Make the support that holds a round encoder board above the end of a motor, around a spinning code wheel. 40,000 a year.

Datum: the floor of a 45 mm recess, 2 mm deep, in the motor's end; angles from one axis.
- Board: 46 mm in diameter, underside at 13.8. Its sensor works at a gap of 0.75 mm, so this height matters.
- Three M2.5 screws run through the board into the floor, at radius 19.3 and 90°, 210° and 345°.
- Three M3 screw heads, 5.5 mm wide and 3 high, stand on the floor at radius 19.2 and 20°, 155° and 270°.
- The code wheel is 30 mm across and must turn freely.
- At 180° and height 5.5 a key must reach a set screw in the wheel's hub with the board in place.
- Load: screw clamping only. Warm, dry, close to live contacts.

Three loose sleeves would set the height too, but they would have to be juggled under the board. One moulding in PBT-GF30 joins three 5.6 mm posts with a thin ring, insulates, and keeps its height when warm.

The screws clamp straight through the posts, so the plastic is only in compression. Post and wheel stay 1.5 mm apart. The ring is 44.65 mm outside and drops into the recess with 0.35 mm of play; a small lead-in helps it find the bore. The uneven post angles allow one position only.

The ring would land on the three M3 heads, so it bridges them with notches 6 mm wide and 3.4 high. A slot 3.5 mm wide runs down from the rim at 180° to below the set screw, open at the top so that the mould needs no slide. The wall is 1.0 to 1.4 mm thick with its draft.

The part in build123d (millimetres):

```python
"""Board carrier."""

import math
from build123d import *

DRAFT = 0.7
CORE_DRAFT = 1.5
Z_RECESS = 150
RECESS_D = 45
BRAKE_SCREW_ANGLES = (20, 155, 270)
Z_SET_SCREW = 155.5
Z_ENCODER_BOARD = 163.8
CARRIER_PLAY, CARRIER_EDGE, CARRIER_POST, CARRIER_HOLE, KEY_SLOT, HEAD_NOTCH = 0.35, 0.3, 5.6, 3.3, 3.5, (6, 3.4)
CARRIER_WALL = 1.2
BOARD_SCREW_R = 19.3
BOARD_SCREW_ANGLES = (90, 210, 345)  # uneven: board and carrier fit one way round only


def turned(point, angle):
    c, s = math.cos(math.radians(angle)), math.sin(math.radians(angle))
    return point[0] * c - point[1] * s, point[0] * s + point[1] * c


def on_circle(radius, angles):
    return [turned((radius, 0), a) for a in angles]


BOARD_SCREWS = on_circle(BOARD_SCREW_R, BOARD_SCREW_ANGLES)
OVER = Rot(180, 0, 0)


def profile(points):
    """An outline through (x, z), or (x, z, radius) at a round corner."""
    with BuildSketch(Plane.XZ) as sketch:
        with BuildLine():
            Polyline(*[p[:2] for p in points], close=True)
        make_face()
        for x, z, radius in [p for p in points if len(p) == 3]:
            fillet(sketch.vertices().sort_by_distance((x, z, 0))[0], radius)
    return sketch.sketch


def circles(places, d, z=0):
    with BuildSketch(Plane.XY.offset(z)) as sketch:
        with Locations(*places):
            Circle(d / 2)
    return sketch.sketch


def lean(height, angle=CORE_DRAFT):
    return height * math.tan(math.radians(angle))


def head_notches():
    """Where the carrier's wall bridges the heads of the brake's screws."""
    with BuildSketch() as sketch:
        with Locations(*[Rot(0, 0, a) * Pos(RECESS_D / 2 - 1, 0) for a in BRAKE_SCREW_ANGLES]):
            Rectangle(5, HEAD_NOTCH[0])
    return sketch.sketch


height, r = Z_ENCODER_BOARD - Z_RECESS, (RECESS_D - CARRIER_PLAY) / 2
slope = lean(height, DRAFT)
with BuildPart() as carrier:
    revolve(profile([(r - CARRIER_WALL - slope, 0), (r - CARRIER_EDGE, 0), (r, CARRIER_EDGE), (r - slope, height), (r - CARRIER_WALL, height)]), Axis.Z)
    extrude(circles(BOARD_SCREWS, CARRIER_POST), height, taper=0.6)
    extrude(circles(BOARD_SCREWS, CARRIER_HOLE), height, taper=0.6, mode=Mode.SUBTRACT)
    with BuildSketch(Plane(Pos(-r, 0, height) * OVER)):  # a key reaches the set screw with the board in place
        Rectangle(8, KEY_SLOT)
    extrude(amount=Z_ENCODER_BOARD - Z_SET_SCREW + KEY_SLOT / 2, taper=1, mode=Mode.SUBTRACT)
    extrude(head_notches(), HEAD_NOTCH[1], taper=3, mode=Mode.SUBTRACT)

result = carrier.part
```
